Inside a drone's centre wing, this rib closes the inner side of the bay that holds two motor controllers. It keeps the skins in shape at 252 to 255 mm from the centre line. Datum: x aft from the nose tip, z up from the soles of the drone's feet; millimetres.

It meets:
- skins whose inside runs from x 379 to 655, flat below at z 225.8, up to z 256.7 at a third of the chord;
- a 20 mm tube at x 458, z 241.5, and a 12 mm tube at x 573, z 236, both slid in afterwards;
- a 3 mm spar web at x 473.6, already standing, with 8 × 2 caps along its edges;
- 4 mm stringers under the upper skin at x 435, 517 and 562, laid in from above;
- an 8 mm wide strip inside the leading edge.

Power and signal leads pass at x 500–543, z 230–243. Air load is about 20 N. Make 400 a year.

With only 20 N to carry, the rib's real work is to place everything that crosses it. Plywood 3 mm thick, cut by laser, gives all those seats in one flat piece.

The order of fitting decides which way each one opens. The lower half of the rib is slotted, so it drops over the standing web. The stringers' notches open upward. The tubes get closed holes with 0.2 mm of clearance for glue. At the web, shallow notches top and bottom clear the caps, and the nose is cut back behind the leading-edge strip.

The leads pass through a window 60 mm wide and 15 mm high, from z 229.5, with 5 mm corners. That leaves about 3.5 mm of wood under it to bond to the lower skin. A smaller window ahead of the main tube saves weight. The rib stops at x 628, as the wing is too thin behind that for a useful rib.

CAD program (build123d, mm):

```python
"""Inner bay rib, drawn flat: x runs aft from the nose tip, y is the height that the brief calls z, and z = 0 is the middle of the thickness, 253.5 mm from the centre line."""

import math
from collections import namedtuple
from build123d import *

SKIN = 0.8
PLY = 3
GLUE, BUTT = 0.12, 0.18  # bond lines: on a face, and between trimmed edges
CLEAR = 2.4
NOSE_STRIP = (8, 0.4)
Panel = namedtuple("Panel", "foil stations tip")
WING_Z, JOINT_Y, TIP_Y, DIHEDRAL = 225, 416, 1130, 1.7
WING_NOSE, WING_DEPTH, WING_CREST, WING_FLAT = 0.033, 0.112, 0.34, 0.33  # Clark Y, its chord at 2 degrees
TAIL_DEPTH, TAIL_CREST, TAIL_FLAT = 0.049, 0.22, 0.30  # symmetric section with straight flanks
WING_FLOOR = WING_Z + SKIN
CENTRE = Panel("wing", ((0, 372, 661, WING_FLOOR), (90, 372, 661, WING_FLOOR), (JOINT_Y, 385, 650, WING_FLOOR)), None)
MIDDLE = CENTRE._replace(stations=CENTRE.stations[:2])  # its straight part, across the fuselage
OUTER = Panel("wing", (CENTRE.stations[-1], (TIP_Y, 438, 634, WING_FLOOR + (TIP_Y - JOINT_Y) * math.tan(math.radians(DIHEDRAL)))), (120, 165, 36))
TAIL_ROOT = 36
TAIL = Panel("tail", ((TAIL_ROOT, 1078, 1287, 0), (285, 1183, 1327, 0)), (71, 80, 0))
MAIN_SPAR = (458, 241.5)
MAIN_TUBE = (20, 18)
REAR_SPAR = (573, 236)
REAR_TUBE = (12, 10)
CAP, PACKER = (8, 2), (76, 10, 4)
CENTRE_WEB_X = MAIN_SPAR[0] + MAIN_TUBE[0] / 2 + PACKER[2] + PLY / 2 + GLUE
SKIN_STRINGER = (4, 3)
CENTRE_STRINGERS = (0.2, 0.5, 0.66)
END_RIB_Y, ROOT_RIB = 410, 6
CENTRE_RIBS = (90, 171, 252, 353, END_RIB_Y)
OUTER_RIBS = (486, 567, 623, 694, 825, 975, 1126.5)
LATCH_X = 500
LATCH_Z = 235.5
LATCH_PIN = 5
LATCH_SCREWS = 14
PIN_SEAT = 6.5
ROOT_RIB_Y = END_RIB_Y + PIN_SEAT
SPAR_SPAN = (ROOT_RIB_Y + ROOT_RIB + BUTT, OUTER_RIBS[-1] - BUTT)
PLUG_X = 528
PLUG = (14, 9, 7)
TAIL_RIBS = (TAIL_ROOT + PIN_SEAT - PLY, 66, 150, 280)
NOSE_SPANS = {MIDDLE: (0.5 - CENTRE_RIBS[0], CENTRE_RIBS[0] - 0.5), CENTRE: (CENTRE_RIBS[0] + PLY + 1, END_RIB_Y - 0.5),
              OUTER: (SPAR_SPAN[0] + 1, OUTER_RIBS[-1] - 0.5), TAIL: (TAIL_RIBS[0] + PLY + 4, TAIL_RIBS[-1] - 0.5)}
CUT = Mode.SUBTRACT


def about(middle, size):
    return middle - size / 2, middle + size / 2


def window(x, y, radius=0, mode=CUT):
    """A rectangle between the given limits."""
    with Locations((sum(x) / 2, sum(y) / 2)):
        if radius:
            RectangleRounded(x[1] - x[0], y[1] - y[0], radius, mode=mode)
        else:
            Rectangle(x[1] - x[0], y[1] - y[0], mode=mode)


def holes(d, *places):
    with Locations(*places):
        Circle(d / 2, mode=CUT)


def plate(sketch, thickness):
    """A flat piece, half of it on each side of its sketch."""
    with BuildPart() as flat:
        extrude(sketch.sketch.moved(Pos(0, 0, -thickness / 2)), thickness, dir=(0, 0, 1))
    return flat.part


CHORD_STEPS = [1 - math.cos(k * math.pi / 40) for k in range(21)]
TIP_ARC = math.radians(78)


def ordinate(foil, u, side):
    """Height of the parting line, and of the upper (1) or lower (-1) inner surface, as shares of the chord."""
    nose = lambda crest: math.sqrt(max(1 - (1 - u / crest) ** 2, 0))
    if foil == "wing":
        t = (u - WING_CREST) / (1 - WING_CREST)
        upper = WING_NOSE + (WING_DEPTH - WING_NOSE) * nose(WING_CREST) if t < 0 else WING_DEPTH * (1 - t * t * (1.3 - 0.3 * t))
        return WING_NOSE * (1 - u), upper if side > 0 else WING_NOSE * max(1 - math.sqrt(u / WING_FLAT), 0) ** 3
    flank = TAIL_DEPTH / (1 - (TAIL_CREST + TAIL_FLAT) / 2)
    shoulder = TAIL_DEPTH - flank * (u - TAIL_CREST) ** 2 / (2 * (TAIL_FLAT - TAIL_CREST))
    half = TAIL_DEPTH * nose(TAIL_CREST) if u < TAIL_CREST else shoulder if u < TAIL_FLAT else flank * (1 - u)
    return 0, side * half * (1.2 if foil == "leg" else 1)


def station(panel, span):
    """Inner leading edge, chord, height and fullness at that span."""
    a, b = panel.stations[:2] if abs(span) < panel.stations[1][0] else panel.stations[-2:]
    _, lead, trail, height = (p + (q - p) * (abs(span) - a[0]) / (b[0] - a[0]) for p, q in zip(a, b))
    full = 1
    if panel.tip and span > b[0]:
        length, rake, curl = panel.tip
        t = (span - b[0]) / length
        arc = math.asin(t * math.sin(TIP_ARC))
        lead += rake * (1 - math.cos(arc)) / (1 - math.cos(TIP_ARC))
        height, trail, full = height + curl * t * t, trail - curl * t * t / 8, 1 - 0.95 * (arc / TIP_ARC) ** 6
    return lead + SKIN, trail - lead - SKIN, height, full


def foil_point(panel, span, u, side, out=0):
    """(x, z) at that share of the chord, so far outside the inner surface."""
    lead, chord, height, full = station(panel, span)

    def at(v):
        parting, surface = ordinate(panel.foil, v, side)
        return height + chord * (parting + full * (surface - parting))

    if u < 1e-6:
        return lead - out, at(0)
    slope = (at(u + 1e-5) - at(u - 1e-5)) / (2e-5 * chord)
    if u > 0.5:
        return lead + chord * u, at(u) + side * out * math.hypot(1, slope)
    return lead + chord * u - side * out * slope / math.hypot(1, slope), at(u) + side * out / math.hypot(1, slope)


def foil_height(panel, span, x, side, out=0):
    lead, chord, *_ = station(panel, span)
    return foil_point(panel, span, (x - lead) / chord, side, out)[1]


def rib_face(panel, span, inset, back):
    """The inside of a panel at that span, from the nose back to x."""
    lead, chord, *_ = station(panel, span)
    steps = [(u * (back - lead) / chord, side) for side in (1, -1) for u in (CHORD_STEPS[:0:-1] if side > 0 else CHORD_STEPS)]
    points = [Vector(x, span, z) for x, z in (foil_point(panel, span, u, side, -inset) for u, side in steps)]
    return Face(Wire([Edge.make_spline(points, parameters=list(range(len(points)))), Edge.make_line(points[-1], points[0])]))


def rib_blank(panel, span, back, thick=PLY):
    """The same in side view, as it fits over the rib's whole thickness."""
    return rib_face(panel, span + thick, GLUE + 0.03, back).moved(Rot(-90, 0, 0) * Pos(0, -span - thick, 0))


def crest(span, side, inset=0, panel=OUTER):
    """The line of the spar's caps: at the outer wing's deepest, and straight across the centre wing."""
    x, z = foil_point(OUTER, span, WING_CREST, side, -inset) if panel is OUTER else (CENTRE_WEB_X, foil_height(CENTRE, span, CENTRE_WEB_X, side, -inset))
    return Vector(x, span, z)


def spar_notches(panel, span, slot=True):
    """Room for both caps, and half of a cross lap with the web."""
    low, high = (crest(span, side, GLUE + CAP[1] + 0.15, panel) for side in (-1, 1))
    window(about(low.X, CAP[0] + 0.5), (0, low.Z))
    window(about(low.X, CAP[0] + 0.5), (high.Z, 300))
    if slot:
        window(about(low.X, PLY + 0.3), (0, (low.Z + high.Z) / 2 + 0.05))


def stringer_point(panel, share, span):
    x, z = foil_point(panel, span, share, 1, -SKIN_STRINGER[0] / 2 - 0.05)
    return Vector(x, span, z)


def skin_notches(panel, span, stringers=()):
    """Room in a rib for the nose strip and the stringers that pass it."""
    if NOSE_SPANS[panel][0] < span < NOSE_SPANS[panel][1]:
        window((0, station(panel, span + PLY)[0] + NOSE_STRIP[0] + 1), (-50, 300))
    for p in (stringer_point(panel, share, span + PLY / 2) for share in stringers):
        holes(SKIN_STRINGER[0] + 0.2, (p.X, p.Z))
        window(about(p.X, SKIN_STRINGER[0] + 0.2), (p.Z, 300))


def latch_holes(x, z):
    holes(LATCH_PIN + 0.5, (x, z))
    holes(CLEAR, *((a, z + 1) for a in about(x, LATCH_SCREWS)))


def plug_hole(x, z):
    window(about(x, PLUG[0] + 0.2), about(z, PLUG[2] + 0.2))


span = CENTRE_RIBS[2]

with BuildSketch() as rib:
    add(rib_blank(CENTRE, span, 628))
    holes(MAIN_TUBE[0] + 0.2, MAIN_SPAR)
    holes(REAR_TUBE[0] + 0.2, REAR_SPAR)
    if span == END_RIB_Y:
        latch_holes(LATCH_X, LATCH_Z)
        plug_hole(PLUG_X, LATCH_Z)
    else:
        window((490, 550), (WING_Z + 4.5, WING_Z + 19.5), 5)
        window((400, 438), (WING_Z + 7, WING_Z + 20), 6)
        spar_notches(CENTRE, span + PLY / 2)
        skin_notches(CENTRE, span, CENTRE_STRINGERS)

result = plate(rib, PLY)
```
